- Holds an encoder's body against turning while its shaft follows a motor rotor that wanders.
- Datum: the rotor's axis and one plane square to it.
- Fixed side: two posts with M3 threads at (±38, ±5) mm.
- Encoder side: two pads with M3 threads at (±22.95, ±7.02) mm, facing the same plane.
- A 14 mm shaft passes through the middle. The rotor's 16 mm stub, which carries it, ends level with the posts' faces and moves up to 1 mm past them.
- Movement to allow: 0.4 mm radially and 1 mm axially each way before mounting, about half of that in service.
- The encoder's body weighs 160 g and is 58 mm across. Its torsional resonance must lie above 1,000 Hz.
- Room: 46 mm from the axis up and down.
- Dry, warm, continuous running; 2,500 a year.

Stiff in rotation and soft otherwise means thin links loaded along their length. A flat flexure does this in one piece: 301 spring strip, 1.2 mm thick, laser cut and tumbled to take the burr off the links.

A central spine reaches 44 mm up and down. From each end one link runs at 45° to a foot on a post and one to a pad on the encoder. Torque only stretches or compresses them. A link of 1.8 x 1.2 mm, 44 or 52 mm long, pulls at a lever of 44 x sin 45° = 31 mm. Two of each in series give about 8,000 N m/rad; with the spine I estimate 7,200. On the body's 7 x 10⁻⁵ kg m² that is about 1,600 Hz.

Rotor movement bends the links instead, with an estimated 400 MPa at full float, to be tested. Inner corners are rounded at R1, and a 17 mm hole clears the shaft and, by 0.5 mm all round against 0.4 mm of radial float, the stub.

CAD program (FreeCAD, mm):

```python
"""Encoder coupling. A flat flexure. From each end of its spine one link runs to a foot on a post and one to a pad on the encoder.

Torque only stretches links and spine (7200 N m/rad, 1600 Hz with the encoder); the rotor's float bends the links (400 MPa at full float)."""

import FreeCAD as App
import Part
from FreeCAD import Vector
from math import cos, radians, sin

ARM_PCD = 48
ARM_ANGLE = 17
LEAF_T, LEAF_R, LEAF_BORE, LEAF_PAD_W, LEAF_HORN_W = 1.2, 1, 17, 8, 7
LINK_W, NODE_Y, ARM_LINK_L, FOOT_LINK_L = 1.8, 44, 44, 52  # the links leave both ends of the spine at 45 degrees
SPINE_W, SPINE_END_W = 32, 6
FOOT_HOLE_X, FOOT_HOLE_PITCH = 38, 10
CLEARANCE = {2.5: 2.9, 3: 3.4, 4: 4.5, 5: 5.5, 6: 6.6}


def polar(r, angle):
    return (r * cos(radians(angle)), r * sin(radians(angle)))


def four(x, y):
    return [Vector(x, y, 0), Vector(-x, y, 0), Vector(-x, -y, 0), Vector(x, -y, 0)]


FEET = four(FOOT_HOLE_X, FOOT_HOLE_PITCH / 2)
ARM_SCREWS = four(*polar(ARM_PCD / 2, ARM_ANGLE))


def link_end(length, angle):
    x, y = polar(length, angle)
    return Vector(x, NODE_Y + y, 0)


def plate(edges):
    return Part.Face(Part.Wire(edges)).extrude(Vector(0, 0, LEAF_T))


def slot(start, end, width):
    """A plate with round ends centred on start and end."""
    along = (end - start).normalize() * (width / 2)
    side = Vector(-along.y, along.x, 0)
    return plate([
        Part.LineSegment(start - side, end - side).toShape(),
        Part.Arc(end - side, end + along, end + side).toShape(),
        Part.LineSegment(end + side, start + side).toShape(),
        Part.Arc(start + side, start - along, start - side).toShape(),
    ])


arm_end, foot_end = link_end(ARM_LINK_L, -135), link_end(FOOT_LINK_L, -45)
arm_x, arm_y = ARM_SCREWS[0].x, ARM_SCREWS[0].y
node = Vector(0, NODE_Y, 0)
spine = Part.makePolygon([
    Vector(SPINE_W / 2, 0, 0),
    Vector(SPINE_END_W / 2, NODE_Y - SPINE_END_W / 2, 0),
    node,
    Vector(-SPINE_END_W / 2, NODE_Y - SPINE_END_W / 2, 0),
    Vector(-SPINE_W / 2, 0, 0),
    Vector(SPINE_W / 2, 0, 0),
])
half = [
    slot(node, arm_end, LINK_W),
    slot(node, foot_end, LINK_W),
    plate(spine.Edges),
    slot(FEET[3], FEET[0], LEAF_PAD_W),
    slot(ARM_SCREWS[2], ARM_SCREWS[1], LEAF_PAD_W),
    # A horn carries the encoder's pad out to its link
    slot(Vector(-arm_x, 0, 0), arm_end, LEAF_HORN_W),
]
other_half = [s.rotated(Vector(0, 0, 0), Vector(0, 0, 1), 180) for s in half]
coupling = half[0].multiFuse(half[1:] + other_half).removeSplitter()


def is_interior(edge):
    """True at an inside corner, where material fills more than half of the surroundings."""
    centre = edge.CenterOfMass
    probe = Part.makeCylinder(0.1, LEAF_T, Vector(centre.x, centre.y, 0))
    return coupling.common(probe).Volume > 0.55 * probe.Volume


upright = [e for e in coupling.Edges if e.BoundBox.ZLength > LEAF_T / 2]
coupling = coupling.makeFillet(LEAF_R, [e for e in upright if is_interior(e)])

holes = [Part.makeCylinder(LEAF_BORE / 2, LEAF_T)]
for p in FEET + ARM_SCREWS:
    holes.append(Part.makeCylinder(CLEARANCE[3] / 2, LEAF_T, p))

result = coupling.cut(holes)
Part.show(result)
```
